Two feed axes of a dicing saw have ball screws whose far ends need steadying: 400 supports a year. Each screw runs in a trough 104 wide, its axis 35 above the machined floor. At the end a 6000 bearing (10 × 26 × 8) sits against the screw's shoulder, held by a clip of 14 outside diameter. Along the axis from that shoulder, a stop block stands 5 toward the motor, and the bed ends 13 or more the other way, with 10 free beyond it. The motor end locates the screw, so this end must let it grow as it warms; the longer screw measures 423. It turns at up to 3,600 rpm and weighs under 1 kg. The trough is dry and greased.

The load is only a few newtons, so alignment decides the shape. The block is milled from C45, and its foot and bearing seat are cut in one set-up to keep the axis 35 above the floor. Blackening is enough in a greased trough.

It is 20 long: it starts 1 clear of the stop block and overhangs the bed's edge by 3 at most. The seat of 26 is bored to H7, so that the bearing slides in it; it is 14 deep, open toward the motor. Behind it a shoulder with a bore of 21 lets the clip turn freely. The bearing stands 2 clear of the shoulder. A screw of 423 that warms by 10 K grows 0.05, so it never gets there.

At least 7 of steel surrounds the bearing. The foot is 76 wide and 12 thick, with an M6 screw 30 to each side of the axis, where a key reaches it from above.

CAD program (CadQuery, mm):

```python
"""Tail block. The bearing floats in its seat as the screw grows.

X runs from the screw's shoulder toward the motor; Z = 0 lies 47 above the trough's floor.
"""

import cadquery as cq

SIDES = (-1, 1)
SCREW_Z = -12
TROUGH_Z = -47
TAIL_BEARING_W = 8
TAIL_FLOAT = 2
TAIL_BEARING_D = 26
TAIL_SHOULDER_D = 21
BRACKET_FOOT = (50, 12)
TAIL_XS = (-16, 4)

CLEARANCE = {3: 3.4, 4: 4.5, 5: 5.5, 6: 6.6, 8: 9, 12: 13.5}

foot, body, ledge = 38, 21, TROUGH_Z + BRACKET_FOOT[1]
top = SCREW_Z + body - 1

block = (
    cq.Workplane("YZ", origin=(TAIL_XS[0], 0, 0))
    .polyline([
        (foot, TROUGH_Z), (foot, ledge), (body, ledge), (body, top),
        (-body, top), (-body, ledge), (-foot, ledge), (-foot, TROUGH_Z),
    ])
    .close()
    .extrude(TAIL_XS[1] - TAIL_XS[0])
)
block = block.edges("|X and >Z").fillet(6)
block = block.edges(
    cq.selectors.BoxSelector(
        (TAIL_XS[0], -body - 1, ledge - 1), (TAIL_XS[1], body + 1, ledge + 1)
    )
).fillet(3.5)

# The bearing seat, with the shoulder bore through it
block = (
    block.copyWorkplane(cq.Workplane("YZ", origin=(TAIL_XS[1], 0, SCREW_Z)))
    .pushPoints([(0, 0)])
    .cboreHole(TAIL_SHOULDER_D, TAIL_BEARING_D, TAIL_XS[1] + TAIL_BEARING_W + TAIL_FLOAT)
)

# Clearance holes for the M6 screws in the foot
result = (
    block.copyWorkplane(cq.Workplane("XY", origin=(sum(TAIL_XS) / 2, 0, ledge)))
    .pushPoints([(0, s * 30) for s in SIDES])
    .hole(CLEARANCE[6])
)
```
